The bumper of a container carrier slides on two 50 mm rods, and each rod needs a guide on the frame. The rod runs in two sealed ball bushes, 50 x 62 x 70 mm.

Datum is the guide's front end. The bumper hangs on the rod 380 mm ahead of it and puts about 490 N of weight there. The stroke is 120 mm. At its inward end a loose washer, 90 mm across, is driven against the guide's front. At its outward end a disc, 80 mm across, on the rod strikes the guide's rear, which must lie 520 mm behind the datum, where a switch watches the disc. A blow can bring 2.8 kN. Neither may hit the bushes.

The carrier's 15 mm hanger plate lies alongside, from 282 mm behind the datum to the rear end. Spray and grit are normal. 320 pieces a year.

Alignment decides this part: two ball bushes on one rod jam if their seats are out of line. So I saw a length of thick S355 tube, 90 mm outside and 52 mm inside, and weld it to the hanger first. Both 62 mm seats are then drilled, one from each end, and finished in one setting by a boring bar that runs through the whole tube and takes its cutter at each seat; this removes any distortion from the weld. Honing would not: a hone follows the drilled hole, and one of 62 mm can't pass the 52 mm bore between the seats.

The bushes sit at the two ends, with their middles 444 mm apart. The weight acts 418 mm ahead of the front one, which therefore carries 490 x 862 / 444 = 951 N.

Each bush is sunk 3 mm, so washer and disc strike the tube's end face. The disc bears between 64 and 80 mm, 1,810 mm²; at 2.8 kN that is 1.5 MPa. Between the seats, the 52 mm bore clears the rod by 1 mm all round. Each seat has a 1 mm chamfer to start the bush.

The part in CadQuery (millimetres):

```python
"""Guide tube. Both seats are bored in line after welding; each ends in the drill's cone."""

import math
import cadquery as cq

GUIDE_TUBE_D, GUIDE_TUBE_BORE, GUIDE_TUBE_Y, BUSH_D, BUSH_L, BUSH_SUNK = 90, 52, (7000, 6480), 62, 70, 3  # the stops strike the tube, not its bushes
LEAD_IN, DRILL_POINT = 1, 118  # chamfer at the mouth of a seat, and the angle of a drilled floor


def tan(degrees):
    return math.tan(math.radians(degrees))


def turned(*points):
    """Half section of a round piece, as (radius, z), to be revolved about z."""
    return cq.Workplane("XZ").polyline(points).close()


r, bore, seat, length = GUIDE_TUBE_D / 2, GUIDE_TUBE_BORE / 2, BUSH_D / 2, GUIDE_TUBE_Y[0] - GUIDE_TUBE_Y[1]
mouth = [(bore, BUSH_SUNK + BUSH_L + (seat - bore) / tan(DRILL_POINT / 2)), (seat, BUSH_SUNK + BUSH_L), (seat, LEAD_IN), (seat + LEAD_IN, 0), (r, 0)]
tube = turned(*mouth, *[(x, length - z) for x, z in reversed(mouth)]).revolve(360, (0, 0, 0), (0, 1, 0))

result = tube
```
